A robot that hangs on windows at any angle carries its spray water in this vessel. Datum: centre of the bay, chassis floor z = 0; mm.

1. At least 30 ml with its lid on. The lid is a separate PP part, 1.4 thick, with a lip 1.5 deep, joined for good and tight.
2. The bay is 48.2 wide between rails at y ±24.1. Spray units limit it to x ±39.7 at the floor and ±40.5 from z 1. A duct lies at z 13.2.
3. Filling from below at x 29.5, through a 9.8 hole in the 2 mm floor, with a silicone stopper 6.76 across, made for a 6.5 bore.
4. The stopper's strap ends in a head at x 12, 3.8 across and 1.8 high.
5. Two hoses of 2.7 bore arrive at y -24, x ±6, z 4.1. A soft 2 mm tube inside draws through the one at +6.
6. 60,000 a year.

Water, welding to a PP lid and a flat bay lead to an open PP tray, injection moulded with 1.4 mm walls. It measures 80 x 48 mm and is 11.2 mm deep. With the lid on, 77 x 45 x 9.8 mm less the lid's lip leaves about 33 ml, and 1.4 mm of lid still clears the duct. The lower edges are rounded by 1.6 mm, which keeps them off the spray units.

A neck 9.4 mm across passes down through the chassis floor and ends flush with its underside. Left open, the gap of 0.2 mm round it would let spilt water creep in under the tank, so a 1 mm bead of soft butyl sealant closes it; silicone would not stick to PP. The tank's bottom lies flat on the floor, so a groove round the neck, 1.5 mm wide and 0.4 mm deep, makes room for the bead, which is laid there before the tank is set down. The groove takes 21 of the bead's 27 mm³, and the rest fills about half the depth of the gap, short of the stopper. Over the groove the bottom is still 1 mm thick. Over the strap's head the bottom rises in a small dimple.

Both hose nipples are on one side, so a single slide forms them. They have a plain taper, about 3.2 mm across, because a barb would catch in the slide; the 2.7 mm hose grips by its stretch. Their bore widens from 1.8 mm at the tank's wall to 2 mm at the tip, so that the slide's pins can leave; the one at +6 also holds the 2 mm inner tube, pulled in tight.

The part in CadQuery (millimetres):

```python
"""Tank. The chassis floor, z = 0 in the brief, is z = 15 here."""

from math import cos, radians, sin, tan
import cadquery as cq

DRAFT = 1
LEAST_DRAFT = 0.6
Z_UNDER = 13
Z_FLOOR = 15
TANK_L, TANK_W, TANK_WALL, Z_TANK = 80, 48, 1.4, 26.2  # holds 33 ml
FILLER_X = 29.5
FILLER_D = 6.5
FILLER_NECK = 9.4
BEAD_W, BEAD_H = 1.5, 0.4  # groove for the sealant round the neck
TETHER_X = 12
PICKUP_D = 2
NOZZLE_Z = 11.3
NOZZLE_TILT = 45
BARB_UP = 2
BARB_BACK = 9
BARB_L = 7
BARB_D = 3
HOSE_Z = NOZZLE_Z + BARB_UP * cos(radians(NOZZLE_TILT)) + BARB_BACK * sin(radians(NOZZLE_TILT))
TANK_OUT_X, TANK_RETURN_X = 6, -6


def lean(height, draft=DRAFT):
    return abs(height) * tan(radians(draft))


def oblong(width, length, r, grow=0):
    """A rounded rectangle, grown all round."""
    return cq.Sketch().rect(width + 2 * grow, length + 2 * grow).vertices().fillet(r + grow).reset()


def drafted(width, length, r, z0, z1, grow=0):
    """A pad or pocket that has its outline at z0 and narrows down toward z1."""
    low = oblong(width, length, r, grow - lean(z1 - z0))
    high = oblong(width, length, r, grow).moved(cq.Location(cq.Vector(0, 0, z0 - z1)))
    return cq.Workplane("XY", origin=(0, 0, z1)).placeSketch(low, high).loft(ruled=True)


def revolved(*profile):
    """A half section of points (r, z), turned about Z."""
    return cq.Workplane("XZ").polyline(profile).close().revolve(360, (0, 0, 0), (0, 1, 0))


def hole(d, mouth, bottom, lead=0.3):
    """A cored hole with a lead-in at its mouth."""
    return revolved((0, mouth), (d / 2 + lead, mouth), (d / 2, mouth + lead), (d / 2, bottom), (0, bottom))


TANK = (TANK_L, TANK_W, 3.5)
TANK_BARBS = [(x, -TANK_W / 2, HOSE_Z) for x in (TANK_OUT_X, TANK_RETURN_X)]
TANK_BORE = PICKUP_D - 0.2


def nipple(start, r):
    """A hose nipple with a plain taper, which a slide can leave."""
    return revolved((0, start), (r + 0.12, start), (r, BARB_L - 0.6), (r - 0.2, BARB_L), (0, BARB_L))


tank = drafted(*TANK, Z_TANK, Z_FLOOR).faces("<Z").edges().fillet(1.6)
tank = tank.cut(drafted(*TANK, Z_TANK, Z_FLOOR + TANK_WALL, -TANK_WALL))

# a 1 mm bead of butyl goes in here
groove = cq.Workplane("XY", origin=(FILLER_X, 0, Z_FLOOR)).circle(FILLER_NECK / 2 + BEAD_W).extrude(BEAD_H)
neck = cq.Workplane("XY", origin=(FILLER_X, 0, Z_UNDER)).circle(FILLER_NECK / 2).extrude(Z_FLOOR + BEAD_H - Z_UNDER)
tank = tank.cut(groove).union(neck)
tank = tank.cut(hole(FILLER_D, Z_UNDER, Z_FLOOR + TANK_WALL).translate((FILLER_X, 0, 0)))

# a dimple over the head of the plug's tether
dome = revolved((0, Z_FLOOR), (4.6, Z_FLOOR), (4.6, Z_FLOOR + TANK_WALL), (2.6, Z_FLOOR + 3.5), (0, Z_FLOOR + 3.5))
dimple = revolved((0, Z_FLOOR), (3.6, Z_FLOOR), (1.8, Z_FLOOR + 2.1), (0, Z_FLOOR + 2.1))
tank = tank.union(dome.translate((TETHER_X, 0, 0))).cut(dimple.translate((TETHER_X, 0, 0)))

barb = nipple(-0.8, BARB_D / 2 + 0.1).rotate((0, 0, 0), (1, 0, 0), 90)
bore = revolved(
    (0, -2), (TANK_BORE / 2, -2), (TANK_BORE / 2 + lean(BARB_L + 2, LEAST_DRAFT), BARB_L), (0, BARB_L)
).rotate((0, 0, 0), (1, 0, 0), 90)
for place in TANK_BARBS:
    tank = tank.union(barb.translate(place)).cut(bore.translate(place))

result = tank
```
